A robot for 600 kg pallets stands on a front beam and two swinging arms, one each side. This part joins an arm's two bearing blocks to the robot's 6 mm steel floor plate.

Datum: the floor plate's top, below the middle of the pivot axis; x to the rear, y across.

- Blocks: feet 112 mm long at y = ±12 to ±32, soles 12 mm above the plate. Each takes M10 screws at x = ±45 and 6 mm dowels at x = ±16, all at y = ±22.
- The arm, 20 mm thick at y = 0, ends its swing steel on steel at x = -134 to -116 and 40 to 58.
- Rubber buffer with an M6 stud at x = -85, y = 0.
- Spring stud M8 at x = -125, 27 mm to the inboard side, pulling up with 830 N.
- Frame tubes lie inboard, with their faces 38 mm from the middle.
- Load: 4 kN down.
- 600 a year, half for each side.

The blocks' height leaves 12 mm, so the pad is a solid S235 plate of that thickness, which also gives the M10 screws 12 mm of thread. It is 76 mm wide to meet the frame tubes, and is welded to them and to the floor.

Lengthwise it runs from -140 to 60 mm. That puts steel under both landing places and leaves 15 mm ahead of the spring stud's axis.

The outline is laser cut and the faces are milled before welding. The holes follow after welding, when heat can no longer shift them. Threads for the spring stud are cut at both y = 27 and y = -27, so one piece serves left and right. The 5 mm corners carry no function of their own.

The part in CadQuery (millimetres):

```python
"""Rocker pad."""

import cadquery as cq

SEAT_GAP = 12
SEAT_T = 20
SEAT_SCREW = 45
SEAT_DOWEL = 16
SEAT_MID = SEAT_GAP + SEAT_T / 2
PAD_L, PAD_W, PAD_T = 120, 76, 12
ROCKER_PAD_NOSE = 140
ROCKER_BUFFER = 85
SPRING_LEVER, SPRING_IN = 125, 27  # ahead of the pivot, and inboard of the rocker
DOWEL = 6
SIDES = (1, -1)
PAD_SCREWS = [(x, y) for x in (-SEAT_SCREW, SEAT_SCREW) for y in (-SEAT_MID, SEAT_MID)]
PAD_DOWELS = [(x, y) for x in (-SEAT_DOWEL, SEAT_DOWEL) for y in (-SEAT_MID, SEAT_MID)]
ROCKER_BUFFERS = [(-ROCKER_BUFFER, 0)]
PAD_STUDS = [(-SPRING_LEVER, s * SPRING_IN) for s in SIDES]

nose = ROCKER_PAD_NOSE
buffers = ROCKER_BUFFERS
studs = PAD_STUDS

pad = (
    cq.Workplane("XY")
    .center((PAD_L / 2 - nose) / 2, 0)
    .rect(nose + PAD_L / 2, PAD_W)
    .extrude(PAD_T)
    .edges("|Z")
    .fillet(5)
)
for d, places in ((10, PAD_SCREWS), (6, buffers), (DOWEL, PAD_DOWELS), (8, studs)):
    pad = pad.cut(cq.Workplane("XY").pushPoints(places).circle(d / 2).extrude(PAD_T))

result = pad
```
